Please design the housing for a worm drive in an outdoor valve actuator, 300 a year. It holds grease and passes 78 kN, push or pull, from cover to yoke. Datum: foot face and stem axis; the worm runs along x.

- Yoke: 112 mm bore, 210 mm seat, four M16 from below on a 170 mm circle.
- Limiter disc, 110 mm, at z -8: four M8 on 94.
- Worm, 60 mm across: axis y 100, z 56. Bearings 62 mm across at x ±77 to ±91, located by their caps. Caps 100 mm across at x ±99: four M8 on 80.
- Worm wheel 165 x 32, centred at z 56. Below it, a thrust bearing 105 x 19 on a 0.5 shim, seated at z 20.4.
- Nut hub 80 mm with O-ring, down to z 8; a 65 mm pipe passes through.
- Cover at z 100: spigot 167.9 x 8.9, eight M8 on 184.

All bolt circles straddle the axes.

The shape is a pot crossed by a tube, which suits a sand casting with cores. Ductile iron takes the threads and the 78 kN; the outside is painted, and its sides lean about 1 degree so that the pattern draws.

From the top, the bores step down: a 168 mm chamber to z 35, a 106 mm pocket for the thrust bearing, an 80.2 mm journal for the nut's hub and 65.4 mm for the pipe. A spigot of 111.9 x 8 centres the housing in the yoke.

The worm's seats are bored in line to 62.02 mm, so that the outer rings slide and the caps locate them. Between them the tunnel opens to 66 mm.

The cover's M8 threads carry 9.7 kN each and are 20 mm deep, against 14 for the caps. Two of these holes break into the worm tunnel, so their screws need sealing; they keep only about 13 mm of full thread, which at 1.6 diameters still carries the load. The M16 holes stay blind. A grease nipple M8 x 1 has a flat seat on top of the tube.

The model, in CadQuery:

```python
"""Gear housing."""

import math
import cadquery as cq

DRAFT = 1
FIT = 0.1  # the usual play, as of a spigot in its bore
MOUTH = 1  # chamfer at the mouth of a seat
YOKE_PILOT_D, YOKE_PILOT_H, YOKE_PCD = 112, 8, 170
HOUSING_D, HOUSING_H, FLANGE_D, HOUSING_FLANGE_H = 202, 100, 212, 11
WORM_Y, WORM_H = 100, 56
TUBE_D, TUBE_X, TUBE_RIM, TUBE_FLARE = 84, 99, 6, 20
CHAMBER_D, CHAMBER_Z, TUNNEL_D, SEAT_D, SEAT_L = 168, 35, 66, 62.02, 28  # seats H7: the outer rings slide, and the caps locate them
POCKET_D, JOURNAL_D, JOURNAL_L = 106, 80.2, 14.5  # room for a thrust bearing, and the bore that bears the drive nut's lower hub
NIPPLE_X, NIPPLE_Z, NIPPLE_SPOT_D, NIPPLE_THREAD = -65, 96.5, 16, (8, 1)  # grease nipple M8x1 on the worm tube
FLANGE_PCD, FLANGE_SCREWS, FLANGE_TAP = 184, 8, 20
CAP_D = 100
CAP_PCD = 80
TAP_DEPTH = {6: 10, 8: 14, 10: 22, 12: 21, 16: 23}  # blind threads in iron and steel
COVER_BORE = 65.4
WHEEL_W = 32
SHIM = (85, 105, 0.5)  # DIN 988; its thickness is picked at assembly, to leave the thrust bearings just free
THRUST_H = 19  # height
LIMITER_PCD = 94
NUT_COLLAR_W = WHEEL_W + 2 * FIT  # the collar takes the thrust; the wheel lies on it, captive between the bearings
POCKET_Z = WORM_H - NUT_COLLAR_W / 2 - THRUST_H - SHIM[2]


def circle_of(pcd, count, start=None):
    """Centres on a bolt circle; without a start angle they straddle the axes."""
    start = 180 / count if start is None else start
    return [(pcd / 2 * math.cos(a), pcd / 2 * math.sin(a)) for a in (math.radians(start + 360 * n / count) for n in range(count))]


YOKE_SCREWS, LIMITER_SCREWS, CAP_SCREWS = circle_of(YOKE_PCD, 4), circle_of(LIMITER_PCD, 4), circle_of(CAP_PCD, 4)
FLANGE_HOLES = circle_of(FLANGE_PCD, FLANGE_SCREWS)


def turned(outline, blends=()):
    """A solid of revolution about z from (radius, z) corners; blends are (corner, radius)."""
    section = cq.Sketch().polygon([*outline, outline[0]])
    for corner, radius in blends:
        section = section.vertices(cq.selectors.NearestToPointSelector((*corner, 0))).fillet(radius).reset()
    return cq.Workplane("XZ").placeSketch(section).revolve(360, (0, 0, 0), (0, 1, 0))


def recess(d, depth):
    """The room of a flat-bottomed seat below z = 0, with a chamfer at its mouth."""
    return turned([(0, 0), (d / 2 + MOUTH, 0), (d / 2, -MOUTH), (d / 2, -depth), (0, -depth)])


def drilled(d, tap_depth):
    """Depth of a blind tapped hole: the drill goes on past the thread."""
    return tap_depth + d / 4 + 1


def housing_casting():
    lean = math.tan(math.radians(1.1 * DRAFT))
    shoulder, root = (FLANGE_D / 2 - lean * HOUSING_FLANGE_H, HOUSING_FLANGE_H), (HOUSING_D / 2 + lean * (HOUSING_H - HOUSING_FLANGE_H), HOUSING_FLANGE_H + 3)
    flare_x = TUBE_X - TUBE_RIM
    body = turned([(0, 0), (FLANGE_D / 2, 0), shoulder, root, (HOUSING_D / 2, HOUSING_H), (0, HOUSING_H)], [(shoulder, 3), (root, 4)])
    half = [(0, TUBE_X), (CAP_D / 2, TUBE_X), (CAP_D / 2, flare_x), (TUBE_D / 2, flare_x - TUBE_FLARE)]
    tube = turned(half + [(a, -x) for a, x in half[::-1]], [((TUBE_D / 2, x), 20) for x in (flare_x - TUBE_FLARE, TUBE_FLARE - flare_x)])
    tube = tube.rotate((0, 0, 0), (0, 1, 0), 90).translate((0, WORM_Y, WORM_H))
    pilot = cq.Workplane("XY").circle((YOKE_PILOT_D - FIT) / 2).extrude(-YOKE_PILOT_H)
    return body.union(tube).union(pilot)


housing = (
    housing_casting()
    .cut(recess(CHAMBER_D, HOUSING_H - CHAMBER_Z).translate((0, 0, HOUSING_H)))
    .copyWorkplane(cq.Workplane("XY", origin=(0, 0, HOUSING_H)))
    .pushPoints([(0, 0)])
    .hole(POCKET_D, HOUSING_H - POCKET_Z)
    .pushPoints([(0, 0)])
    .hole(COVER_BORE)
    .pushPoints(FLANGE_HOLES)
    .hole(8, drilled(8, FLANGE_TAP))
    .cut(recess(JOURNAL_D, JOURNAL_L).translate((0, 0, POCKET_Z)))
    .pushPoints([(NIPPLE_X, WORM_Y)])
    .cboreHole(NIPPLE_THREAD[0], NIPPLE_SPOT_D, HOUSING_H - NIPPLE_Z, HOUSING_H - WORM_H)
    .cut(cq.Workplane("YZ", origin=(0, WORM_Y, WORM_H)).circle(TUNNEL_D / 2).extrude(TUBE_X - SEAT_L, both=True))
)
for side in (1, -1):
    end = (side * TUBE_X, WORM_Y, WORM_H)
    housing = (
        housing.cut(recess(SEAT_D, SEAT_L + 1).rotate((0, 0, 0), (0, 1, 0), side * 90).translate(end))
        .copyWorkplane(cq.Workplane(cq.Plane(origin=end, xDir=(0, 1, 0), normal=(side, 0, 0))))
        .pushPoints(CAP_SCREWS)
        .hole(8, drilled(8, TAP_DEPTH[8]))
    )
housing = housing.cut(cq.Workplane("XY").pushPoints(YOKE_SCREWS).circle(16 / 2).extrude(drilled(16, TAP_DEPTH[16])))
housing = housing.cut(
    cq.Workplane("XY", origin=(0, 0, -YOKE_PILOT_H)).pushPoints(LIMITER_SCREWS).circle(8 / 2).extrude(drilled(8, TAP_DEPTH[8]))
)

result = housing
```
